Under a machine that turns heavy workpieces stands an upright steel box, 400 mm square with 12 mm side walls. This part is its foot, and joins it to a plinth whose 12 mm top plate has four M12 threads on a 470 mm square, centred on the box. The turning axis is level and lies 890 mm above the plinth, parallel to the side walls. Its drive can react with 6 kN m about that axis, which tips the box sideways, and the foot also carries half of a 1 t load. Eighty a year, in a dusty welding hall.

Tipping decides the foot. Across 470 mm of bolt spacing, 6 kN m pulls with 12.8 kN on one side, or 6.4 kN on each M12 bolt.

The bolts stand 35 mm outside the box walls, so the plate bends with about 450 N m along that side. At 20 mm thick and 520 mm wide, it sees about 13 MPa if the full width shares the load, and several times that close to a bolt is still safe for S235.

The 35 mm is there for access: a bolt head keeps about 25 mm from the line of the wall, enough for the weld and a socket. A further 25 mm lies outside the bolts, which makes the plate 520 mm square.

The laser cuts the outline, with 10 mm corner radii, and four 13.5 mm holes that let the box shift slightly during alignment. The edges are broken and the plate painted.

The model, in CadQuery:

```python
"""Pedestal base."""

import cadquery as cq

EDGE_BREAK = 0.5
CLEAR = {3: 3.4, 4: 4.5, 5: 5.5, 6: 6.6, 8: 9, 10: 11, 12: 13.5, 16: 17.5, 20: 22}
PEDESTAL_BASE = 520
PEDESTAL_BASE_T = 20
PEDESTAL_BOLTS = 470

result = (
    cq.Workplane("XY")
    .box(PEDESTAL_BASE, PEDESTAL_BASE, PEDESTAL_BASE_T, centered=(True, True, False))
    .edges("|Z")
    .fillet(10)
    .faces("<Z or >Z")
    .edges()
    .chamfer(EDGE_BREAK)
    .faces(">Z")
    .workplane(origin=(0, 0, PEDESTAL_BASE_T))
    .rarray(PEDESTAL_BOLTS, PEDESTAL_BOLTS, 2, 2)
    .hole(CLEAR[12])
)
```
